- Closes a robot's roller chamber from below; removed by hand, without tools, to clear hair.
- Datum: body centre at the belly, X forward, Y left, Z up; floor at Z −8.5.
- Tray above: flat sole at Z −1.5, X −58 to −10, Y −79 to 89, open between X −54 and −14.
- Roller: 39 mm across, at X −34, Z 10.5, Y −76 to 84. Its end cap needs support at Y 85 to 89, Z −1.45.
- Tray lugs: Y −57 and 67, 11 wide, 1.8 thick, rear edge X −60.5.
- Tray loops: Y −18 and 36, 12.6 wide inside, front bar at X −3.25 with its top at Z 6.
- Tray arms, 14 wide, cross the front edge at Y −55 and 65.
- Tray screw lugs: undersides at Z −1.5, Y −79 to −69; one reaches back to X −62, one forward to X −5.
- Bin above the heel: underside at Z 11.3, X −79.5 to −70.5. The tray floats up by 5.2° about X 22, Z 8, which leaves 0.5 mm between heel and bin.
- A rubber lip hangs at X −54.5 by a tongue, 1.9 wide below and 2.8 above, 1.9 high.
- Up to 43 N when the robot rests on a sill.
- 60,000 a year.

The sole rests on the tray's rims. Its heel overhangs most, by 20 mm, and the plate can't hold it alone: 43 N at its edge would reach the latches only through the 2.5 and 4.9 mm of plate beside the roller's opening, with about 145 MPa. But that load first lifts the tray to its stop; then the edge gives 0.5 mm and meets the bin. Between rim and bin, 43 N spread along the heel bends the 2 mm plate with about 6 × (43 × 20 / 4) / (148 × 2²) = 2 MPa, so ABS is enough there. It also suits the latches. Both long edges slope up at about 20°, so sills and rug edges slide past.

The opening is 32 × 160 mm. The roller reaches through it with 0.6 mm to spare at the plate's upper edge, yet can't fall out, being 39 mm across. The plate's end holds the roller's cap up.

At the rear, two rigid tongues hook over the lugs. At the front, two latches, 12 mm wide, rise to Z 14.3 and fold back down. The U gives a long, soft spring in little height. A square barb, 1 mm deep, rests on each loop's bar and doesn't slip off under load; a fingertip on the tab frees it.

Notches clear the tray's arms. The lip's tongue snaps into a dovetail slot, so it can be replaced.

An unbroken slot, 157 mm long, makes the plate too weak. It leaves a bar only 3.4 mm wide between itself and the roller's opening, with no rim above. 43 N spread along the bar gives about (43 × 157 / 12) / (3.4 × 2² / 6) = 250 MPa, and ABS yields near 40. So five evenly spaced bridges of full plate, 5 mm wide, cross the slot. The bar spans 22 mm between them, carries 6 N on each span and sees about (6 × 22 / 12) / (3.4 × 2² / 6) = 5 MPa. The bridges hold it 3 mm out from the tray's rim and see about (43 / 5 × 3) / (5 × 2² / 6) = 8 MPa. The lip's designer is asked for a notch in the tongue at each bridge, 6 mm long and as high as the tongue, centred on Y −50, −23, 4, 31 and 58.

The model, in CadQuery:

```python
"""Roller guard."""

import cadquery as cq

DRAFT = 0.7
ROLLER_X = -34
TRAY_Y0 = -79
TRAY_Y1 = 89
TRAY_Z = -1.5
TRAY_ARMS = (-55, 65)
GUARD_Z = -3.5
TRAY_LIP_X = -9.6
TONGUE_X, TONGUE_YS, TONGUE_B = -60.5, (-57, 67), 9          # the guard hangs on two rigid tongues behind the roller
CLIP_X, CLIP_YS, CLIP_B, CLIP_SEAT_Z, CLIP_BARB = -3.3, (-18, 36), 12, 6, 1   # and on two finger latches ahead of it
ROLLER_Y0 = -75.6
ROLLER_Y1 = 83.6
BRIDGE_YS, BRIDGE_B = (-50, -23, 4, 31, 58), 5               # full plate across the lip's slot; the lip's tongue needs a notch at each


def plate(x0, x1, y0, y1, z0=-5, z1=5, draft=0):
    """A rectangle at z0, drawn up to z1 and narrowing on the way by the draft."""
    return (
        cq.Workplane("XY", origin=((x0 + x1) / 2, (y0 + y1) / 2, z0))
        .rect(x1 - x0, y1 - y0)
        .extrude(z1 - z0, taper=draft)
    )


def across(points, y0, y1):
    """A side view (x, z) drawn out along Y."""
    return cq.Workplane("XZ", origin=(0, y0, 0)).polyline(points).close().extrude(y0 - y1)


def tongue_window(y):
    return plate(TONGUE_X - 0.7, TONGUE_X + 2.2, y - TONGUE_B / 2 - 0.5, y + TONGUE_B / 2 + 0.5)


def guard_tongue(y):
    """It lies over a lug of the tray, with room to swing about the lug's edge."""
    x, seat = TONGUE_X, TRAY_Z + 1.85
    side = [(x - 2.4, TRAY_Z - 0.5), (x - 0.7, TRAY_Z - 0.5), (x - 0.7, seat), (x, seat), (x + 1.9, seat + 0.7), (x + 1.9, seat + 2), (x - 2.2, seat + 2)]
    plan = plate(x - 5, x + 5, y - TONGUE_B / 2, y + TONGUE_B / 2, TRAY_Z - 1, 5, DRAFT)
    return across(side, y - TONGUE_B, y + TONGUE_B).intersect(plan)


def clip_inside():
    """(x, z) of the latch's inner face, from the guard's sole over the bend to the finger tab."""
    return [(TRAY_LIP_X + 1.5, GUARD_Z + 0.4), (TRAY_LIP_X + 1.8, 13), (CLIP_X - 3.1, 13), (CLIP_X - 1.3, CLIP_SEAT_Z), (CLIP_X - 1.2, GUARD_Z + 0.7)]


def guard_latch(y):
    """A U spring with a square barb; a fingertip presses its tab toward the roller."""
    x, seat = CLIP_X, CLIP_SEAT_Z + 0.05
    side = [(TRAY_LIP_X + 0.15, GUARD_Z + 0.4), *clip_inside(), (x - 0.1, GUARD_Z + 0.7), (x, seat), (x + CLIP_BARB, seat), (x + CLIP_BARB, seat + 0.6),
            (x - 2, 14.3), (TRAY_LIP_X + 0.5, 14.3)]
    plan = plate(TRAY_LIP_X - 1, 0, y - CLIP_B / 2, y + CLIP_B / 2, GUARD_Z, 15, 0.55)
    return across(side, y - CLIP_B, y + CLIP_B).intersect(plan)


def guard_section(lift=0):
    """The guard's sole from rear to front, as (x, z)."""
    return [(-78, -0.3 + lift), (-69, GUARD_Z + lift), (-9, GUARD_Z + lift), (-1, -0.6 + lift)]


def dovetail(top):
    """(x, z) of the lip's tongue, from the sole up to top and down again."""
    foot, head = 0.9, 0.9 + (top - GUARD_Z) / 4
    return [(-54.5 + foot, GUARD_Z), (-54.5 + head, top), (-54.5 - head, top), (-54.5 - foot, GUARD_Z)]


def lip_slot():
    """In lengths, between the bridges that hold the bar beside the roller's opening."""
    ends = [ROLLER_Y0 + 1, *[y + s * BRIDGE_B / 2 for y in BRIDGE_YS for s in (-1, 1)], ROLLER_Y1 - 1]
    return [across(dovetail(TRAY_Z + 1), y0, y1) for y0, y1 in zip(ends[::2], ends[1::2])]


def make_roller_guard():
    guard = (
        across([*guard_section(), *guard_section(TRAY_Z - GUARD_Z)[::-1]], TRAY_Y0 + 0.4, TRAY_Y1)
        .cut(plate(-10, 1, TRAY_Y0, TRAY_ARMS[0] + 7.5))
        .cut(plate(-10, 1, TRAY_ARMS[1] - 7.5, TRAY_ARMS[1] + 7.5))
        .cut(plate(ROLLER_X - 16, ROLLER_X + 16, ROLLER_Y0 - 0.5, ROLLER_Y1 + 0.5).edges("|Z").fillet(0.8))
    )
    for slot in lip_slot():
        guard = guard.cut(slot)
    guard = guard.cut(plate(-63.5, TONGUE_X, TRAY_Y0, TRAY_Y0 + 11, TRAY_Z - 0.6, 5, DRAFT))     # clears the tray's screw lug as it swings
    for y in TONGUE_YS:
        guard = guard.cut(tongue_window(y)).union(guard_tongue(y))
    for y in CLIP_YS:
        gap = plate(TRAY_LIP_X + 1.5, 1, y - CLIP_B / 2 - 2.5, y + CLIP_B / 2 + 2.5)
        guard = guard.cut(gap).union(guard_latch(y))
    return guard


result = make_roller_guard()
```
